- The nodding block of a robot's wrist. It swings ±130° in a fork and holds the motor and reducer that turn the tool.
- Datum: wrist centre; x towards the tool, y along the swing axis.
- Reducer: 140 spigot from x 100 to 135, flange on x 135, sixteen M6 on a 157 circle, the first at 11.25°.
- Motor: 96 square, from x 100 back to −90. A cover shuts the rear on x −62, with four M5 at y ±53, z ±52.
- Journals, 100.02 across, seat at y ±81. At +y a gear brings 2,400 N m through ten M12 on a 74 circle; at −y six M8 on a 78 circle. Motor cables enter through the −y journal's 50 bore.
- Fork: inner faces at y ±90, with seal bosses to ±86 and the seals themselves to ±84.8; its root is at x −149.
- Payload 150 kg; oil in the reducer, mortar splashes outside.
- 200 a year.

Everything meets here at right angles, and the journals must line up across a hollow middle. I cast the block in ductile iron round a single core and mill it from four sides.

The rear is a box, 130 × 128 outside, round a room of 102 square for the motor; its walls are 11 to 14, with the draft. It stops at x −62 and leaves the motor's tail to the cover, so the core has a wide mouth. The front is a drum 174 across, which passes the fork with 3 to spare on each side. Bored to 140, it keeps 17 of wall, and the M6 threads lie in its middle.

Round bosses reach y ±84, 0.8 short of the fork's seals. A recess 3 deep centres each journal with 0.04 of play. The torque passes by friction: ten M12 at 60 kN each hold 600 × 0.12 × 0.037 = 2.7 kN m. A 50 hole on the −y side lets the cables in. Two drilled marks show the zero position.

The part in CadQuery (millimetres):

```python
"""Tilt housing."""

import math
import cadquery as cq

PITCH = {5: 0.8, 6: 1, 8: 1.25, 12: 1.75}
LEAD_IN = 0.8
SLIP = 0.04
MARK = 3
REDUCER_6 = ("X", 172, 155, 135, 100, 110, 140, 172, 30)
TILT_BEARING = (100, 140, 20)
TILT_SIDE = 84
TILT_SEAT = 81
TILT_BACK = -62
TILT_JOURNAL = TILT_BEARING[0] + 0.02
POINT = math.tan(math.radians(20))  # 140 degree drill point


def section(level, by):
    """The outline of the block at a level, moved inward; its radii follow."""
    left, right, top = TILT_BACK - 4 + by, 95 - by, 64 - by
    r, s = max(3 - by, 2), max(5 - by, 2)
    return (
        cq.Workplane("XZ", origin=(0, level, 0))
        .moveTo(left + r, -top)
        .lineTo(right - s, -top)
        .tangentArcPoint((s, s))
        .lineTo(right, top - s)
        .tangentArcPoint((-s, s))
        .lineTo(left + r, top)
        .tangentArcPoint((-r, -r))
        .lineTo(left, -top + r)
        .tangentArcPoint((r, -r))
        .close()
        .val()
    )


def slab(height, edge, draft=1.5):
    """A drafted block: full size at start, with a rounded edge at its end."""
    slope = math.tan(math.radians(draft))
    steps = [(0, 0)]
    for a in map(math.radians, (0, 22.5, 45, 67.5, 90)):
        steps.append((height - edge + edge * math.sin(a), (height - edge) * slope + edge * (1 - math.cos(a))))
    return cq.Workplane(obj=cq.Solid.makeLoft([section(up, by) for up, by in steps], True))


def turned(face, profile):
    """Bodies of revolution from (radius, level) corners, at the points of a workplane."""
    body = cq.Workplane("XZ").polyline(profile).close().revolve(360, (0, 0, 0), (0, 1, 0)).val()
    return face.eachpoint(lambda loc: body.moved(loc), True)


def fit(face, d, depth):
    """A bore with a lead-in."""
    r = d / 2
    return turned(face, [(0, 0), (r + LEAD_IN, 0), (r, -LEAD_IN), (r, -depth), (0, -depth)])


def tapped(face, size, length, grip):
    """Tapped holes for cap screws that pass through grip before the thread begins."""
    pitch = PITCH[size]
    depth = length + 2 * pitch - grip
    d = round(size - pitch + 0.01, 1)
    shoulder = depth + 1.6 * pitch
    return turned(face, [
        (0, 0), (size / 2, 0), (size / 2, -depth),
        (d / 2, -depth), (d / 2, -shoulder), (0, -shoulder - d / 2 * POINT),
    ])


def right_side(level):
    return cq.Workplane(cq.Plane(origin=(0, level, 0), xDir=(1, 0, 0), normal=(0, 1, 0)))


def left_side(level):
    return cq.Workplane("XZ", origin=(0, -level, 0))


front = cq.Workplane("YZ", origin=(REDUCER_6[3], 0, 0))
back = cq.Workplane("ZY", origin=(TILT_BACK, 0, 0))

# Skin
bell = (
    cq.Workplane("XY")
    .polyline([(40, 0), (42, 62), (88, 87), (REDUCER_6[3], 87), (REDUCER_6[3], 0)])
    .close()
    .revolve(360, (0, 0, 0), (1, 0, 0))
    .edges(cq.selectors.NearestToPointSelector((88, 0, 0)))
    .fillet(20)
    .rotate((0, 0, 0), (1, 0, 0), 37)
)
slope = math.tan(math.radians(3))
boss = (
    cq.Workplane("XY")
    .polyline([(0, 30), (56 + 57 * slope, 30), (56 + 3 * slope, TILT_SIDE), (0, TILT_SIDE)])
    .close()
    .revolve(360, (0, 0, 0), (0, 1, 0))
)
skin = slab(65, 2).union(boss).mirror("XZ", union=True).union(bell)

# Core
core = (
    cq.Workplane("YZ", origin=(-130, 0, 0))
    .rect(102, 102)
    .extrude(225)
    .edges("|X")
    .fillet(14)
    .union(
        cq.Workplane("YZ", origin=(80, 0, 0))
        .circle(66)
        .extrude(110)
        .faces("<X")
        .edges()
        .fillet(4)
    )
)
housing = skin.cut(core)

# Reducer seat
housing = housing.cut(fit(front, REDUCER_6[6], REDUCER_6[3] - REDUCER_6[4] + 1))
housing = housing.cut(tapped(front.polarArray(157 / 2, 11.25, 360, 16), 6, 30, 20))

# Bearing seats
for side in (right_side, left_side):
    housing = housing.cut(fit(side(TILT_SIDE), TILT_JOURNAL + SLIP, TILT_SIDE - TILT_SEAT))
housing = housing.cut(tapped(right_side(TILT_SEAT).polarArray(74 / 2, 0, 360, 10), 12, 70, 53))
housing = housing.cut(tapped(left_side(TILT_SEAT).polarArray(78 / 2, 0, 360, 6), 8, 40, 26))
housing = housing.cut(left_side(TILT_SEAT).circle(50 / 2).extrude(49 - TILT_SEAT))

# Marks
housing = housing.cut(
    turned(
        left_side(88).pushPoints([(108, 0), (128, 0)]),
        [(0, 0), (MARK / 2, 0), (MARK / 2, -2), (0, -2 - MARK / 2 * POINT)],
    )
)

# Motor cover face
housing = housing.cut(back.rect(140, 150).extrude(6))
housing = housing.cut(tapped(back.rarray(104, 106, 2, 2), 5, 40, 31))

result = housing
```
